Two motor cables enter a robot's sealed aluminium arm here, one for power and one for signals. The piece closes the opening and carries a feed-through socket for each.

Positions are from the opening's centre:
- Opening: 80 x 40 mm, in a milled face of 130 x 86 mm.
- An O-ring lies in a rebate of 92 x 52 mm round it.
- M6 threads in the arm at (±51, ±29).
- Each socket has an M25 x 1.5 thread, a 30 mm hexagon with its own O-ring, and takes a 28 mm plug on both sides. The inner plugs must pass through the opening.
- A cable may be pulled with 200 N.
- Oil mist and washing down; the plugs are changed in service.
- 400 a year.

The plate has two seals to serve: the arm's O-ring behind it and the sockets' O-rings in front. Paint would chip under the hexagons and rust would creep under the rings, so it is bare 304 stainless.

It measures 120 x 76 mm with 8 mm corners, which covers the rebate and the four screws and stays within the milled face. The sockets sit 42 mm apart. Their hexagons are 35 mm across corners and so turn freely past each other, and the inner plugs end 35 mm from the middle, inside the opening's 40.

A thickness of 8 mm gives the M25 x 1.5 threads five turns, so no nuts are needed inside the arm. It also stays flat between the screws and keeps the O-ring evenly pressed. The outline and screw holes are laser cut, and only the two socket threads are machined.

The part in CadQuery (millimetres):

```python
"""Entry plate."""

import cadquery as cq

CLEAR = {6: 6.6}

BULKHEAD_D = 25
ENTRY_W, ENTRY_H, ENTRY_T = 120, 76, 8
ENTRY_SOCKETS = [(-21, 0), (21, 0)]

plate = (
    cq.Workplane("XY")
    .box(ENTRY_W, ENTRY_H, ENTRY_T, centered=(True, True, False))
    .edges("|Z")
    .fillet(8)
)

# entry plate screws
plate = (
    plate.faces(">Z")
    .workplane(origin=(0, 0, ENTRY_T))
    .rarray(ENTRY_W - 18, ENTRY_H - 18, 2, 2)
    .hole(CLEAR[6])
)

# socket threads
plate = (
    plate.faces(">Z")
    .workplane(origin=(0, 0, ENTRY_T))
    .pushPoints(ENTRY_SOCKETS)
    .hole(BULKHEAD_D)
)

result = plate
```
